Seven 1 mm pins for a motor's encoder cable need a socket that seals to IP67, both to the cover below it and to its plug. The cover offers a flat top of 22.4 x 13 mm with a central 9.6 x 7 mm passage for the lead and pilot holes for four 2 mm screws at 17.6 x 8.4 mm; a loose gasket 1 mm wide and 1.3 mm high goes round the passage. From the same centre the pins stand every 1.1 mm along the length, by turns 0.95 mm to either side, with collars 0.8 to 1.2 mm above the seat; the plug needs a keyed room of 9.6 x 4.4 mm, seals on a rubber ring, 1.1 mm wide and 1.3 mm high, round the outside of it, and is held by two M1.6 screws 17.6 mm apart. We make 50,000 motors a year.

The cover's top is flat, so the gasket's groove has to be in the socket. It is 1.6 mm wide and 0.95 mm deep and squeezes the gasket by 27 %. The four fixing screws lie outside it, so their holes need no seal.

I mould the body in PBT-GF30 V0 round the seven pins, whose collars are held inside the floor, which ends 2 mm above the seat. The flange is 2 mm thick and as large as the cover's flat top. A low block underneath drops 0.7 mm into the passage and centres the socket while it is screwed down.

The shroud is 11.4 x 6.2 mm outside with a 0.9 mm wall, and two cut corners in its room stop the plug going in the wrong way round. A ledge at 3.2 mm height runs round its foot and carries the rubber ring. It stands out 1 mm under a ring 1.1 mm wide; with only 0.2 mm, the plug could push the ring down off it along the long sides, and the seal to the plug would not be safe. The ledge is 13.4 x 8.2 mm outside and clears the fixing screws' 3.5 mm heads by 1.1 mm. The same ledge widens into two bosses for brass inserts, which outlast threads cut in plastic.

The model, in CadQuery:

```python
"""Encoder socket."""

import cadquery as cq

TOWER_W = 22.4
TOWER_L = 13
TOWER_R = 1.3
CHIMNEY = (9.6, 7)
SOCKET_EDGE = 0.3
ENCODER_FLANGE_T, ENCODER_SCREWS, ENCODER_SHROUD, ENCODER_BOSS_H = 2, (17.6, 8.4), (11.4, 6.2, 6.3), 3.2
SIGNAL_PIN_D, SIGNAL_PITCH, SIGNAL_ROW = 1, 2.2, 0.95
SOCKET_PLUG, SOCKET_FLOOR, PIN_TAIL, PIN_TIP, PIN_COLLAR = 0.7, 2, 2.5, 5.8, (0.8, 1.2)
GASKET_GROOVE = (1.6, 0.95)
GASKET_LAND = 0.5

SIGNAL_PINS = [(SIGNAL_PITCH * (k - 3) / 2, SIGNAL_ROW * (-1) ** k) for k in range(7)]


def rounded(size, radius, grow=0):
    return cq.Sketch().rect(size[0] + 2 * grow, size[1] + 2 * grow).vertices().fillet(radius + grow).reset()


def level(z):
    return cq.Workplane("XY", origin=(0, 0, z))


def facing_down(z):
    """A workplane that looks down, with its y along -Y."""
    return cq.Workplane(cq.Plane(origin=(0, 0, z), xDir=(1, 0, 0), normal=(0, 0, -1)))


def chimney_outline(grow):
    """So far outside the middle of the encoder gasket."""
    return rounded(CHIMNEY, 1.2, grow=GASKET_LAND + GASKET_GROOVE[0] / 2 + grow)


def gasket_groove():
    outer = level(0).placeSketch(chimney_outline(GASKET_GROOVE[0] / 2)).extrude(GASKET_GROOVE[1], taper=2)
    inner = level(0).placeSketch(chimney_outline(-GASKET_GROOVE[0] / 2)).extrude(GASKET_GROOVE[1], taper=-2)
    return outer.cut(inner)


def contact_profile(d):
    """Solder tail (below the socket's seat, z = 0), the collar that anchors it in the socket's floor, and pin."""
    r, (low, high) = d / 2, PIN_COLLAR
    return [(0, -PIN_TAIL), (r, -PIN_TAIL), (r, low), (r + 0.2, low), (r + 0.2, high), (r, high), (r, PIN_TIP - 0.4), (r - 0.25, PIN_TIP), (0, PIN_TIP)]


def make_contact(d):
    return cq.Workplane("XZ").polyline(contact_profile(d)).close().revolve(360, (0, 0), (0, 1))


thick, top = ENCODER_FLANGE_T, ENCODER_SHROUD[2]
inserts = [(side * ENCODER_SCREWS[0] / 2, 0) for side in (-1, 1)]
socket = level(0).placeSketch(rounded((TOWER_W, TOWER_L), TOWER_R)).extrude(thick, taper=1)

# ledge for the plug seal, and bosses for the inserts
ledge = rounded(ENCODER_SHROUD, 1.8, grow=1).face(rounded((TOWER_W - 0.2, 4.3), 0.6)).clean()
socket = socket.union(level(thick).placeSketch(ledge).extrude(ENCODER_BOSS_H - thick, taper=1))
socket = socket.union(level(ENCODER_BOSS_H).placeSketch(rounded(ENCODER_SHROUD, 1.8)).extrude(top - ENCODER_BOSS_H, taper=0.6))
socket = socket.union(facing_down(0).placeSketch(rounded(CHIMNEY, 1.2, grow=-0.15)).extrude(SOCKET_PLUG, taper=5))

# the plug's room, keyed by two cut corners
wide, deep = ENCODER_SHROUD[0] / 2 - 0.9, ENCODER_SHROUD[1] / 2 - 0.9
room = (
    cq.Sketch()
    .polygon([(wide, -deep), (wide, deep - 1.5), (wide - 1.5, deep), (1.5 - wide, deep), (-wide, deep - 1.5), (-wide, -deep), (wide, -deep)])
    .vertices("<Y")
    .fillet(0.9)
    .reset()
    .vertices(cq.selectors.BoxSelector((-wide - 1, 0, -1), (wide + 1, deep + 1, 1)))
    .fillet(0.6)
    .reset()
)
socket = socket.cut(facing_down(top).placeSketch(room).extrude(top - SOCKET_FLOOR, taper=0.6))
socket = socket.faces(">Z").edges().fillet(SOCKET_EDGE)
socket = socket.cut(gasket_groove())

socket = socket.copyWorkplane(level(thick)).rarray(*ENCODER_SCREWS, 2, 2).hole(2 * 1.1)
socket = socket.copyWorkplane(level(ENCODER_BOSS_H)).pushPoints(inserts).hole(2 * 1.3, 2.2)

# the socket is moulded round its pins
contact = make_contact(SIGNAL_PIN_D)
for x, y in SIGNAL_PINS:
    socket = socket.cut(contact.translate((x, y, 0)))

result = socket
```
